- Tyre for a small robot car that runs on printed mats and steers by skidding its wheels sideways.
- Axle height: 23 mm above the floor.
- Rim: bed 35.2 across and 16 wide between two lips, each 37.2 across and 1 wide.
- A foam ring, 42 x 35.2 and 11 wide, fills the middle.
- The car's deck edge lies 14.5 inboard of the wheel's middle.
- Load: 3.2 N running; up to 90 N when someone leans on a corner. Drive torque up to 0.15 N m.
- Teachers change it by hand, without glue.
- Dry rooms; 12,000 a year.

Grip on a smooth mat and a fit by stretching both point to natural rubber, pressed and cured in a mould. The tread is formed by two segments that open sideways, and the tyre is stripped off the core that forms its hollow.

The outside is 46 across, from the axle's height, and 19 wide: the sidewalls cover the rim's lips by 0.5 on each side and stay 5 mm from the deck's edge.

Two beads, 2 wide, have a bore of 34. On the 35.2 bed they are stretched by 3.5 %, which holds them between the lips without glue and still lets a hand pull them over.

The tread is 2 thick and rests on the foam ring, which backs it under load. Three grooves 0.5 deep and slanted sipes 0.4 deep pattern it; they are shallow enough to leave the tread whole.

The model, in build123d:

```python
"""Tyre. Its middle plane is z = 0."""

from build123d import *

TYRE_D = 46
RIM_W = 18
LIP_D = 37.2
LIP_W = 1
BED_D = 35.2
TYRE_W, SHOULDER_R, TREAD_T, BEAD_W, BEAD_GRIP = 19, 2.2, 2, 2, 1.2  # the beads are stretched onto the rim by BEAD_GRIP
GROOVES, GROOVE_W, GROOVE_DEPTH = (-4.5, 0, 4.5), 0.9, 0.5
SIPES, SIPE_W, SIPE_SLANT = 36, 0.6, 25

outer, bed, bead = TYRE_D / 2, (BED_D - BEAD_GRIP) / 2, RIM_W / 2 - LIP_W - 0.02
side = [(bed, bead - BEAD_W), (bed, bead), (LIP_D / 2 + 0.1, bead), (LIP_D / 2 + 0.3, TYRE_W / 2), (outer, TYRE_W / 2)]
with BuildPart() as tyre:
    with BuildSketch(Plane.XZ) as section:
        hollow = (outer - TREAD_T, bead - BEAD_W + 0.8)
        Polygon(*[(r, -z) for r, z in [hollow, *side]], *reversed([hollow, *side]), align=None)
        fillet(section.vertices().group_by(Axis.X)[-1], SHOULDER_R)
        fillet([v for v in section.vertices() if abs(v.X - hollow[0]) < 0.01], 1)
        with Locations(*[(outer, z) for z in GROOVES]):
            Trapezoid(GROOVE_W + 0.4, 2 * GROOVE_DEPTH, 70, rotation=90, mode=Mode.SUBTRACT)
    revolve(axis=Axis.Z)
    ribs = (-TYRE_W / 2, *GROOVES, TYRE_W / 2)
    with BuildPart(mode=Mode.PRIVATE) as sipes:  # a slanted sipe across each rib
        with BuildSketch(Plane.YZ.offset(outer - GROOVE_DEPTH + 0.1)):
            for k, (a, b) in enumerate(zip(ribs, ribs[1:])):
                with Locations((0.8 * (-1) ** (k // 2), (a + b) / 2)):
                    Rectangle(SIPE_W, b - a - 0.1, rotation=SIPE_SLANT * (-1) ** k * (0.4 if k in (0, 3) else 1))
        extrude(amount=1)
    with PolarLocations(0, SIPES):
        add(sipes.part, mode=Mode.SUBTRACT)

result = tyre.part
```
